Seven microphones on a round board listen through small holes in a robot's top cap. Sound must reach each one through its own hole, not from inside the housing or from its neighbour.

Datum: centre of the board.
- Board: 84 mm across, 20 g. One microphone in the middle, six on a 36 mm radius at 60° steps, the first straight toward the front.
- Flat seat in the cap: 85 mm across, tilted about 19° down toward the front.
- The cap's holes are 2 mm across and upright, so they meet the seat about 1.5 mm forward of each microphone.
- Leave 2 mm between seat and board. The board has no screws.
- Indoor use; 2,000 robots a year, one in each.

One foam disc does both jobs here: it seals round each microphone and, with adhesive on both faces, carries the 20 g board. It is 84 mm across like the board, which makes it easy to line up, and 2 mm thick to match the gap.

The ports are centred on the microphones. Because the cap's holes arrive 1.5 mm off centre, their far edge lies about 2.6 mm from the port's middle. A 5 mm port therefore uncovers all but a sliver of each hole, while a 2 mm port would cover most of it. The outer ports still keep 42 − 36 − 2.5 = 3.5 mm of foam to the rim as a seal.

The disc and its seven ports are cut together on a steel-rule die, so their spacing doesn't depend on the person who fits it.

CAD program (CadQuery, mm):

```python
"""Microphone gasket."""

import math
import cadquery as cq

MIC_R = 36
MIC_D = 84
MIC_PORT = 5
MIC_GASKET_T = 2


def polar(r, azimuth):
    return r * math.sin(math.radians(azimuth)), -r * math.cos(math.radians(azimuth))


MIC_SPOTS = [(0, 0), *[polar(MIC_R, 60 * k) for k in range(6)]]

result = (
    cq.Workplane("XY")
    .circle(MIC_D / 2)
    .pushPoints(MIC_SPOTS)
    .circle(MIC_PORT / 2)
    .extrude(MIC_GASKET_T)
)
```
